- Job: the base on which a 4H silicon carbide device layer grows, copying the crystal beneath; current crosses its thickness, adding at most 1.0 milliohm cm2.
- Datum: disc centre, back face at z = 0.
- Rim: 150 ± 0.2 mm across, for cassette slots of 151 mm and reactor pockets of 150.3 mm or more.
- Aligner: one flat, 47.5 ± 2 mm long, 71.14 mm from the centre toward -y.
- Vacuum chucks and robot blades hold the back. Both faces are plain except within 3 mm of the edge.
- Load: its own weight at 100 g, held at two opposite points of the rim, ± x. The edge takes knocks.
- Environment: hydrogen at 1,650 °C, capped argon at 1,700 °C, plasma, hot acids.
- Operators must be able to tell front from back.
- Roughness (Ra): below 0.3 nm on the growth face, below 2 nm on the back.
- Quantity: 100,000 a year.

A layer that copies its base needs a single crystal, so this is nitrogen-doped 4H silicon carbide, sliced from a boule at 4 degrees to the basal plane, tilted toward <11-20>, then ground, lapped and polished. The tilt leaves atomic steps on the growth face, from which the layer takes up the 4H stacking; without them, cubic crystal would grow in it. It is listed under ceramic SiC.

At 0.024 ohm cm, 0.35 mm of thickness adds 0.84 milliohm cm2; 0.5 mm would add 1.2 and fail. The jolt gives about 140 MPa at mid-span, or 157 under the mark, against 240 allowed on an estimated strength.

Radii of 3 mm lead the flat into the rim and leave 46.5 mm straight. Bevels of 22.5 degrees and a 0.1 mm nose run round the whole outline and keep knocks at mid-thickness. Being straight, the bevels keep their angle when the faces are thinned after edge grinding.

The crystal is clear, so a symmetrical mark would read alike from both sides. Ten cells and two more, 0.02 mm deep in the back, settle which face is up. They end 2.6 mm from the flat, inside the free margin.

The part in CadQuery (millimetres):

```python
"""Wafer. One crystal: carbon face on z = 0, silicon face up."""

from math import cos, radians, sin, sqrt, tan
import cadquery as cq

DIAMETER = 150  # SEMI M55
FLAT_LENGTH = 47.5  # SEMI M55 primary flat, along <11-20>
BLEND_RADIUS = 3  # leads the flat's ends into the rim
THICKNESS = 0.35  # SEMI M55
BEVEL_ANGLE = 22.5  # to each face
NOSE_RADIUS = 0.1  # rounds the edge between the bevels
MARK_CELL = (0.8, 1.6)
MARK_GROUPS = (10, 2)  # cells for boule and slice number, with a space between
MARK_PITCH = 1.4
MARK_DEPTH = 0.02
MARK_START = -5.5  # first cell, from the middle of the flat
MARK_INSET = 1.8  # from the flat to the cells' middles: all within the 3 mm edge exclusion
RADIUS = DIAMETER / 2
FLAT_OFFSET = sqrt(RADIUS**2 - (FLAT_LENGTH / 2) ** 2)
MARK_PLACES = [(MARK_START + k * MARK_PITCH, MARK_INSET - FLAT_OFFSET)
               for k in range(sum(MARK_GROUPS) + 1) if k != MARK_GROUPS[0]]

# Middle of the blend at the flat's +x end
BLEND_Y = BLEND_RADIUS - FLAT_OFFSET
BLEND_X = sqrt((RADIUS - BLEND_RADIUS) ** 2 - BLEND_Y**2)


def nose_point(reach, slope):
    """(r, z) on the nose of an edge that lies at reach; slope is 0 on top, 90 at the tip, 180 below."""
    return (reach - NOSE_RADIUS + NOSE_RADIUS * sin(radians(slope)),
            THICKNESS / 2 + NOSE_RADIUS * cos(radians(slope)))


def outline(beyond):
    """Rim, primary flat (toward -y) and their blends, so far beyond the finished edge."""
    radius = RADIUS + beyond
    flat_y = -FLAT_OFFSET - beyond
    scale = radius / (RADIUS - BLEND_RADIUS)
    rim_x, rim_y = BLEND_X * scale, BLEND_Y * scale
    return (
        cq.Workplane("XY")
        .moveTo(BLEND_X, flat_y)
        .lineTo(-BLEND_X, flat_y)
        .tangentArcPoint((-rim_x, rim_y), relative=False)
        .threePointArc((0, radius), (rim_x, rim_y))
        .tangentArcPoint((BLEND_X, flat_y), relative=False)
        .close()
    )


upper, tip, lower = (nose_point(RADIUS, slope) for slope in (BEVEL_ANGLE, 90, 180 - BEVEL_ANGLE))
face_end = lower[0] - lower[1] / tan(radians(BEVEL_ANGLE))
carbon_face = outline(face_end - RADIUS)
wafer = carbon_face.extrude(THICKNESS)

# Two bevels and a round nose run all round, against chipping.
edge_plane = cq.Plane(
    origin=(BLEND_X, RADIUS - FLAT_OFFSET, 0), xDir=(0, -1, 0), normal=(-1, 0, 0)
)
edge = (
    cq.Workplane(edge_plane)
    .moveTo(*lower)
    .lineTo(face_end, 0)
    .lineTo(face_end, THICKNESS)
    .lineTo(*upper)
    .threePointArc(tip, lower)
    .close()
    .sweep(carbon_face)
)
wafer = wafer.union(edge)

# The identity mark, beside the flat.
mark = cq.Workplane("XY").pushPoints(MARK_PLACES).rect(*MARK_CELL).extrude(MARK_DEPTH)
wafer = wafer.cut(mark)

result = wafer
```
